A long pinion shaft in a robot's wrist has a pair of taper bearings at the front and a ball bearing at its tail. One nut at the tail has to clamp all the inner rings, and this part carries its force across the gap.

- Shaft: 17 mm, plain between the bearings.
- Gap between the facing inner rings: 116 mm. The ball bearing's outer ring floats, so the length sets no preload. On the nut's side a fixed clamp overlaps that ring, 0.15 mm away.
- Both inner rings offer a flat face from the shaft out to at least 24 mm.
- The surrounding sleeve is 40 mm inside and stands still.
- Clamping force: allow 10 kN.
- Turns with the shaft at up to 3,750 rpm, in oil.
- Two to each robot, so 6,000 a year.

This is a strut in pure compression, and a plain tube is enough. I take C45 steel tube, 22 mm outside with a 2 mm wall, saw it and grind the ends to 116 mm.

The 18 mm bore clears the shaft by 0.5 mm all round, so the tube slides on without a fitted bore. The outside stays within the 24 mm faces of both inner rings, and 9 mm from the sleeve.

The wall's section is π × (11² − 9²) = 126 mm², so 10 kN gives 80 MPa, far below yield.

What matters is that the ends are parallel. If they were not, the nut would bend the shaft and the pinion would run out. That is why they are ground and not left as sawn. A tube slightly short does no harm, since the ball bearing floats. One more than 0.15 mm too long would press its outer ring against the clamp and load the bearings, so I grind to 116 mm, +0/−0.1.

CAD program (OpenSCAD, mm):

```openscad
// Long spacer.

$fn = 96;
eps = 0.01;

WHEEL_HUB = 22;
TAIL_BEARING = [17, 40, 12];
SHORT_SLEEVE = 52;  // the short one is as long as the taper pair
LONG_SLEEVE = 180;
LONG_SPACER = [WHEEL_HUB, 2, LONG_SLEEVE - SHORT_SLEEVE - TAIL_BEARING[2]];  // tube, wall, length

// A tube between two inner rings: it lets the shaft's nut be drawn tight.
module spacer(d, wall, length) {
    difference() {
        cylinder(d = d, h = length);
        translate([0, 0, -eps])
            cylinder(d = d - 2 * wall, h = length + 2 * eps);
    }
}

spacer(LONG_SPACER[0], LONG_SPACER[1], LONG_SPACER[2]);
```
